Three of these gears sit between sun and ring in the hand drive of a valve actuator. The sun has 12 teeth of module 1, 20 degrees, shifted out by 0.3 module, and takes up to 5.5 N m from the handwheel. The fixed internal ring has 90 teeth with a shift of -0.3.

Taking the sun's axis as datum, the pins stand on a radius of 25.5 mm, 120 degrees apart. Each pin is a hardened-and-tempered steel journal 9.96 mm across and 9.4 mm long, between the carrier's face and a 14 mm collar. The gear turns on it. Sun and ring are toothed over 10 mm and start 0.5 mm beyond the carrier's face.

It runs only by hand, in oil mist, and must still turn freely after years of standing. Yearly need: 9,000.

The centre distance fixes the teeth: 2 x 25.5 - 12 = 39. A shift of -0.3 matches the sun's +0.3 and keeps the centres standard; the tip diameter is 40.4 mm. Neighbouring planets stand 44.2 mm apart, so their tips clear by 3.8 mm.

Each mesh carries 5.5 / 3 / 0.006 = 306 N if the three share evenly. The gear is 9 mm wide and meets the sun over 8.7 mm, which puts the tooth root near 90 MPa. Heat-treated 42CrMo4 takes that without hardening after cutting, so nothing distorts and no grinding follows.

The blank is turned from bar, reamed and hobbed. A plain 10 mm bore runs on the pin with 0.04 mm of play. Both mesh forces load the pin with about 612 N, or 7 MPa, so slow hand use needs no separate bush. The 9 mm width leaves 0.4 mm of end play under the collar.

CAD program (build123d, mm):

```python
"""Planet, drawn about its own bore, not the sun's axis; z = 0 is its face toward the carrier."""

from math import acos, cos, degrees, pi, radians, sin, tan
from build123d import *

def polar(radius, angle, about=(0, 0)):
    return (about[0] + radius * cos(radians(angle)), about[1] + radius * sin(radians(angle)))


def profile(start, outside, inside=(), edge=0.5):
    """Half section (r, z) of a turned piece from steps (diameter, up to z), its outer corners chamfered except at grooves."""
    def run(steps):
        ends = [start] + [z for _, z in steps]
        return [(d / 2, z) for (d, _), low, high in zip(steps, ends, ends[1:]) for z in (low, high)]

    ends = [start] + [z for _, z in outside]
    grooves = [z for a, b, c, low in zip(outside, outside[1:], outside[2:], ends[1:]) if b[0] < min(a[0], c[0]) and b[1] - low < 3.5 for z in (low, b[1])]
    corners, points = run(outside) + run(inside or [(0, outside[-1][1])])[::-1], []
    for a, b, c in zip(corners[-1:] + corners, corners, corners[1:] + corners[:1]):
        before, after = Vector(a) - Vector(b), Vector(c) - Vector(b)
        short, long = sorted((before, after), key=lambda way: way.length)
        if not b[0] or b[1] in grooves or after.cross(before).Z <= 0:
            legs = [Vector()]
        elif short.X and short.length < 0.4:  # a low step is a lead-in
            legs = [long.normalized() * min(0.5, round(0.3 * long.length, 1))]
        else:
            legs = [way.normalized() * round(min(edge, 0.3 * short.length), 1) for way in (before, after)]
        points += [(b[0] + leg.X, b[1] + leg.Y) for leg in legs]
    return points


HAND_MODULE = 1
PLANET_TEETH = 39
SHIFT, BACKLASH = 0.3, 0.08  # pinions are shifted out and their wheels in
PLANET_WIDTH = 9
PLANET_BORE = 10


def tip_diameter(module, teeth, shift=0):
    return module * (teeth + 2 + 2 * shift)


PLANET = profile(0, [(tip_diameter(HAND_MODULE, PLANET_TEETH, -SHIFT), PLANET_WIDTH)], [(PLANET_BORE, PLANET_WIDTH)], 0.3)


def section(points):
    """An outline (r, z) in a plane through the axis; a third number rounds that corner."""
    with BuildSketch(Plane.XZ) as sketch:
        Polygon(*[p[:2] for p in points], align=None)
        for r, z, radius in (p for p in points if len(p) == 3):
            fillet(sketch.vertices().sort_by_distance((r, z))[0], radius)
    return sketch.sketch


def turned(*points):
    """A solid of revolution about z from its outline (r, z), closed along the axis."""
    with BuildPart() as solid:
        revolve(section([(0, points[0][1]), *points, (0, points[-1][1])]), Axis.Z)
    return solid.part


def rod(radius, low, high):
    return turned((radius, low), (radius, high))


def flank(module, teeth, shift, backlash, low, high):
    """Three points (radius, half angle) of an involute tooth between two radii."""
    pitch = module * teeth / 2
    base, involute = pitch * cos(radians(20)), lambda a: tan(a) - a
    half = (module * (pi / 2 + 2 * shift * tan(radians(20))) - backlash) / 2 / pitch + involute(radians(20))
    low = max(low, base)
    return [(r, degrees(half - involute(acos(base / r)))) for r in (low, low + 0.4 * (high - low), high)]


def gear(module, teeth, shift, z=0, backlash=BACKLASH, addendum=1.1, dedendum=1.25):
    """Outline of an involute gear with a tooth on +x; its tips stand a little over the turned blank."""
    root = module * (teeth / 2 + shift - dedendum)
    side = flank(module, teeth, shift, backlash, root + 0.25 * module, module * (teeth / 2 + shift + addendum))
    foot = (root, min(side[0][1] + degrees(0.2 * module / root), 170 / teeth))
    edges = []
    for middle in (k * 360 / teeth for k in range(teeth)):
        rising, falling = ([(*polar(r, middle + way * a), z) for r, a in [foot, *side]] for way in (-1, 1))
        edges += [Edge.make_line(*rising[:2]), Edge.make_three_point_arc(*rising[1:]), Edge.make_line(rising[-1], falling[-1]), Edge.make_three_point_arc(*falling[:0:-1]),
                  Edge.make_line(falling[1], falling[0]), Edge.make_line(falling[0], (*polar(root, middle + 360 / teeth - foot[1]), z))]
    return Face(Wire(edges))


def tooth_gaps(module, teeth, shift, low, high):
    """What the hob takes out of a blank between two heights."""
    with BuildPart() as gaps:
        add(rod(module * (teeth / 2 + 3), low, high))
        extrude(gear(module, teeth, shift, low), high - low, dir=(0, 0, 1), mode=Mode.SUBTRACT)
    return gaps.part


with BuildPart() as planet:
    revolve(section(PLANET), Axis.Z)
    add(tooth_gaps(HAND_MODULE, PLANET_TEETH, -SHIFT, 0, PLANET_WIDTH), mode=Mode.SUBTRACT)

result = planet.part
```
